Four of these discs lock a rotary table's spindle when an air piston squeezes them between fixed faces. Each must pass 58 N m to the spindle at a dry friction of about 0.15, under some 3.5 kN.

Datum: spindle axis. The spindle's neck is 35 mm across. Eight M5 screws, equally spaced on a 46 mm circle, and two 5 mm pins opposite each other on the same circle, midway between screws, pass through the disc. Flat rings 56 mm across clamp its middle. The fixed faces start at 100 mm diameter; springs and spacers outside them leave 122 mm. The faces stand 0.6 mm apart when open, and the disc must then turn without touching.

On clamping, the rim moves up to 0.7 mm along the axis while the middle stays put. Dry chamber. Make 4,800 a year.

Stiff in torque but soft along the axis: that calls for a thin sheet with spokes. I use 0.4 mm hardened spring steel, which leaves 0.1 mm of running gap on each side. It is laser cut, then brushed until the edges are round, as a burr would use up the gap.

The friction rim runs from 100 to 120 mm. Eight spokes, 10 mm wide, join it to the 56 mm clamped middle, in line with the screws. Each is 22 mm long. At 0.7 mm of travel it bends to 3 × 206,000 × 0.7 × 0.4/22² = 360 MPa. The torque's 58/(0.05 × 8) = 145 N at each outer end adds at most 145 × 22/(0.4 × 10²/6) = 480 MPa of bending in plane. Hardened spring steel yields well above the sum.

Window corners have 2 mm radii. Screw holes are 5.5 mm and pin holes 5.2 mm.

CAD program (OpenSCAD, mm):

```openscad
// Brake disc.

$fn = 192;

CLEAR_M5 = 5.5;
NECK_D = 35;
DISC_T = 0.4;
ROTOR_D = 120;
STATOR_BORE = 100;
HUB_CIRCLE = 46;
// a brake disc's rim hangs on spokes: stiff in torque, soft along the axis
SPOKES = 8;
SPOKE_W = 10;
SPOKE_ROOT_D = 56;
TAIL_DOWEL_D = 5;  // for spring pins
WINDOW_R = 2;
eps = 0.01;


// n like holes, evenly spaced on a circle of diameter d
module hole_circle(d, n, size, first = 0) {
    for (k = [0 : n - 1])
        rotate(first + 360 * k / n)
            translate([d / 2, 0])
                circle(d = size);
}

module hub_ring(d, thickness) {
    linear_extrude(thickness)
        difference() {
            circle(d = d);
            circle(d = NECK_D + 0.3);
            hole_circle(HUB_CIRCLE, SPOKES, CLEAR_M5);
            hole_circle(HUB_CIRCLE, 2, TAIL_DOWEL_D + 0.2, 180 / SPOKES);
        }
}

module windows() {
    offset(r = WINDOW_R) offset(delta = -WINDOW_R)
        difference() {
            circle(d = STATOR_BORE);
            circle(d = SPOKE_ROOT_D);
            for (k = [0 : SPOKES - 1])
                rotate(360 * k / SPOKES)
                    translate([0, -SPOKE_W / 2])
                        square([ROTOR_D, SPOKE_W]);
        }
}

difference() {
    hub_ring(ROTOR_D, DISC_T);
    translate([0, 0, -eps])
        linear_extrude(DISC_T + 2 * eps)
            windows();
}
```
